Design the end cap of a tie-rod air cylinder working at up to 1.0 MPa, with proof at 1.6 MPa. With the end face of its barrel (140 mm inside, 150 mm outside) as datum, the home piston rests against the cap 6 mm inside the barrel, its M20 nut, 30 mm across flats, and stud reach 16 mm above the datum, and four 14.3 mm tie rods on a 124 mm square pull down through 24 mm washers seated at 16 mm, together with 29.8 kN. One side takes an R 1/4 speed controller that feeds the room over the piston, a frame beam passes another side 90 mm from the axis, and the yearly need is 120.

The middle and the corners want different heights. The piston's nut and stud need a 40 mm room reaching 18 mm above the barrel end, which leaves 2 mm over the stud. A 5 mm roof makes the cap 23 mm high there, and at 1.0 MPa it bends at about 0.75 × 20² / 5² = 12 MPa. The washers seat at 16 mm, so each corner is scalloped 7 mm down.

Each tie rod pulls 7.5 kN, 12.7 mm outside the barrel's edge. Across a 72 × 16 mm corner section that is 7,460 × 12.7 / 3,072 = 31 MPa, low for 6061-T6.

The square shape and scallops make this a milled part, and a 3 mm radius at each scallop's foot suits the cutter. At 157 mm square it stays 11.5 mm off the beam. The port lies between two scallops and turns down through a 6 mm duct into a shallow relief, so air reaches a piston resting on the spigot's rim.

CAD program (FreeCAD, mm):

```python
"""Head cover."""

import FreeCAD as App
import Part
from FreeCAD import Vector

EDGE = 0.5
BORE = 140
BARREL_D = 150
HEAD_W, HEAD_H, HEAD_CORNER_H, SCALLOP_R, SCALLOP_FILLET = 157, 23, 16, 43.5, 3
TIE_HOLE = 15.5
TIE_SPACING = 124
SPIGOT_D, SPIGOT_H, RELIEF_D, RELIEF_H = BORE - 0.08, 6, 126, 1  # air spreads in the relief
GASKET, GASKET_W, GASKET_AT = (137, 2), 2.65, 3.4
NUT_ROOM_D, NUT_ROOM_H = 40, 24
PORT = (13.16, 1.337, 11, 14)
PORT_Z = 8.5
DUCT_D, DUCT_R = 8, 55
AIRWAY = 6
BARREL_R = BARREL_D / 2


def corners_of(w, h):
    return [(x * w / 2, y * h / 2) for x, y in ((1, 1), (-1, 1), (-1, -1), (1, -1))]


TIE_AT = corners_of(TIE_SPACING, TIE_SPACING)


def shaft(d, z0, z1, low=EDGE, high=EDGE):
    """One diameter with a chamfer at each end; 0 leaves that end square."""
    return list(dict.fromkeys([(d - 2 * low, z0), (d, z0 + low), (d, z1 - high), (d - 2 * high, z1)]))


def bore(d, z0, z1, low=EDGE, high=EDGE):
    return [(2 * d - x, z) for x, z in shaft(d, z0, z1, low, high)]


def lower_spigot():
    return shaft(SPIGOT_D, -SPIGOT_H, 0, EDGE, 0)


def lower_relief():
    return bore(RELIEF_D, -SPIGOT_H, RELIEF_H - SPIGOT_H, 0, 0)


def gasket_groove(z):
    return GASKET[0], z - GASKET_W / 2, GASKET_W


FLOOR = SPIGOT_H - RELIEF_H  # from a barrel seat to the relief's floor
HEAD_IN = lower_relief() + bore(NUT_ROOM_D, -FLOOR, NUT_ROOM_H - SPIGOT_H, 0, 0)


def revolved(points):
    section = [Vector(d / 2, 0, z) for d, z in points]
    face = Part.Face(Part.makePolygon(section + section[:1]))
    return face.revolve(Vector(0, 0, 0), Vector(0, 0, 1), 360)


def turned(outline):
    return revolved([(0, outline[0][1]), *outline, (0, outline[-1][1])])


def grooved(from_d, d, z, w):
    return revolved([(from_d, z), (d, z), (d, z + w), (from_d, z + w)])


def on_top(points, z):
    return [App.Placement(Vector(x, y, z), App.Rotation()) for x, y in points]


def radial(angle, z, r=BARREL_R):
    """A place on the side of the cylinder: its z points outward, its x down."""
    turn = App.Placement(Vector(0, 0, 0), App.Rotation(Vector(0, 0, 1), angle))
    return turn * App.Placement(Vector(r, 0, z), App.Rotation(Vector(0, 1, 0), 90))


def drilled(place, d, depth):
    drill = Part.makeCylinder(d / 2, depth, Vector(0, 0, -depth))
    return drill.transformed(place.toMatrix())


def tapped(place, d, pitch, thread_depth, drill_depth):
    return [drilled(place, d, thread_depth), drilled(place, round(d - pitch, 1), drill_depth)]


def port_to_face(angle, z, face_z, r=BARREL_R):
    place = radial(angle, z, r)
    airway = Part.makeCylinder(AIRWAY / 2, abs(face_z - z), Vector(DUCT_R, 0, min(z, face_z)))
    return [
        *tapped(place, *PORT),
        drilled(place, DUCT_D, r - DUCT_R + DUCT_D / 2),
        airway.rotated(Vector(0, 0, 0), Vector(0, 0, 1), angle),
    ]


head = Part.makeBox(HEAD_W, HEAD_W, HEAD_H, Vector(-HEAD_W / 2, -HEAD_W / 2, 0))
for place in on_top(corners_of(HEAD_W, HEAD_W), HEAD_H):
    head = head.cut(drilled(place, 2 * SCALLOP_R, HEAD_H - HEAD_CORNER_H))
scallop_edges = [
    e for e in head.Edges
    if isinstance(e.Curve, Part.Circle) and abs(e.CenterOfMass.z - HEAD_CORNER_H) < 1e-4
]
head = head.makeFillet(SCALLOP_FILLET, scallop_edges)
for place in on_top(TIE_AT, HEAD_H):
    head = head.cut(drilled(place, TIE_HOLE, HEAD_H))
head = head.fuse(turned(lower_spigot())).removeSplitter()
head = head.cut(turned(HEAD_IN))
head = head.cut(grooved(BORE, *gasket_groove(-GASKET_AT)))
for tool in port_to_face(0, PORT_Z, -SPIGOT_H, HEAD_W / 2):
    head = head.cut(tool)

result = head.removeSplitter()
Part.show(result)
```
